The rods and the guide of an air slide are never quite parallel. This piece joins one rod to the moving yoke so that the two don't fight.

Datum: the yoke's rear face.
- Yoke: a web 4 mm thick ahead of the datum, with a 10.5 mm hole.
- In front of the web: a washer, 12 mm across, and an M6 screw that clamps the stack with about 4 kN.
- Behind the datum: the rod's flat end, 9.96 mm across, tapped M6.
- The body's front face is 3.5 mm behind the datum at rest. When the end buffer gives, it comes 2.4 mm nearer. This piece may then dip into the bore's mouth, 26 mm wide, where a circlip starts 1.9 mm deep.

The rod pushes with 491 N and pulls with 412 N at 10 bar. It needs about 0.2 mm of sideways freedom. The slide has two rods: 3,000 a year.

The screw must clamp rod, sleeve and washer together without gripping the yoke. The neck is therefore 4.15 mm long in a 4 mm web, which leaves 0.15 mm of float. At 10 mm across in a 10.5 mm hole, it can shift 0.25 mm to any side.

Push goes through a flange, 16 mm across and 2 mm thick. It bears on about 104 mm² of the yoke, so 491 N makes under 5 MPa, low enough for the faces to slide on each other. When the buffer gives, the flange dips about 1 mm into the bore's mouth and stays clear of the circlip. Pull goes through the washer.

The piece is turned from 303 stainless bar: neck, flange and the 6.6 mm bore first, then the face that meets the rod. The screw's 4 kN on the 35 mm² end of the neck is about 115 MPa, which the steel stands.

CAD program (CadQuery, mm):

```python
"""Rod coupling. Origin: the flange's face on the yoke; the neck points to -z."""

import cadquery as cq

CLEAR = {3: 3.4, 4: 4.5, 5: 5.5, 6: 6.6}
LEAD = 0.3  # chamfer round the neck's end and round the flange on the rod's side
YOKE_WEB = 4
COUPLING_D, COUPLING_T, COUPLING_NECK_D, COUPLING_FLOAT = 16, 2, 10, 0.15  # 0.25 of radial room in the yoke

neck_length = YOKE_WEB + COUPLING_FLOAT

flange = cq.Workplane("XY").circle(COUPLING_D / 2).extrude(COUPLING_T).faces(">Z").edges().chamfer(LEAD)
neck = cq.Workplane("XY").circle(COUPLING_NECK_D / 2).extrude(-neck_length).faces("<Z").edges().chamfer(LEAD)
bore = cq.Workplane("XY", origin=(0, 0, -neck_length)).circle(CLEAR[6] / 2).extrude(neck_length + COUPLING_T)

result = flange.union(neck).cut(bore)
```
